Twelve LC plugs stand in a row inside a fibre cassette, in pairs at 6.25 mm. Behind each plug a fibre in a 0.9 mm tube bends away into a slack loop. We need a boot that keeps the tube from kinking where it leaves the plug.

Measure from the rear face of the plug's flange, which is 4.47 square. A spigot 4 mm long stands on it, 2.8 in diameter, with a barbed ring from 2.5 to 4, which tapers from 3.2 in diameter at its edge to 2.4 at the spigot's tip. The spigot's bore is 1.2. The boot must push on by hand over the threaded tube and stay there without glue.

It carries no pull, only the tube's own springiness. Temperature -10 to +60 °C. 600,000 a year.

A boot that stretches over a ring and bends with a tube wants a soft rubbery material, so I mould it in TPE.

The grip bore is 2.5 over 4.2 mm: 0.3 under the spigot and 0.7 under the ring's edge, which holds it without glue. From there the bore tapers to 1.2 at 12 mm and 1.1 at the tip, where it guides the 0.9 tube with 0.1 mm a side. The taper lets the boot strip off a single core pin.

Outside it starts at 4.8, which leaves 1.45 mm to the next boot at 6.25 pitch. Beyond 7 mm it narrows to a nose 2.4 across, with a wall of about 0.65. Stiffness falls toward the tip, so the bend spreads along the boot. Large blends at both changes of section avoid a hinge. It is 16 long and is gated at its base, away from the nose.

CAD program (CadQuery, mm):

```python
"""LC boot."""

from math import radians, tan
import cadquery as cq

DRAFT = 1
PLAY = 0.1
GAP = 0.2
SPIGOT_D = 2.8
SPIGOT_L = 4
TUBE_BORE = 1.2
STRETCH = 0.3
BOOT_D, BOOT_L, BOOT_BARREL_L, BOOT_NOSE_D, BOOT_NOSE_L = 4.8, 16, 7, 2.4, 4
FIBRE_D = 0.9  # bend-insensitive OM3 in its tube, for bends down to R7.5


def lean(length, angle=DRAFT):
    return length * tan(radians(angle))


grip, nose = (SPIGOT_D - STRETCH) / 2, BOOT_L - BOOT_NOSE_L
shoulder, neck = (BOOT_D / 2 - lean(BOOT_BARREL_L), BOOT_BARREL_L), (BOOT_NOSE_D / 2 + lean(BOOT_NOSE_L), nose)
section = (
    cq.Sketch()
    .polygon([
        (grip, 0), (BOOT_D / 2, 0), shoulder, neck, (BOOT_NOSE_D / 2, BOOT_L),
        (FIBRE_D / 2 + PLAY, BOOT_L), (TUBE_BORE / 2, nose), (grip, SPIGOT_L + GAP), (grip, 0),
    ])
    .vertices(cq.selectors.NearestToPointSelector((*shoulder, 0)) + cq.selectors.NearestToPointSelector((*neck, 0)))
    .fillet(BOOT_L / 2)
)
boot = cq.Workplane("XZ").placeSketch(section).revolve(360, (0, 0, 0), (0, 1, 0))

result = boot
```
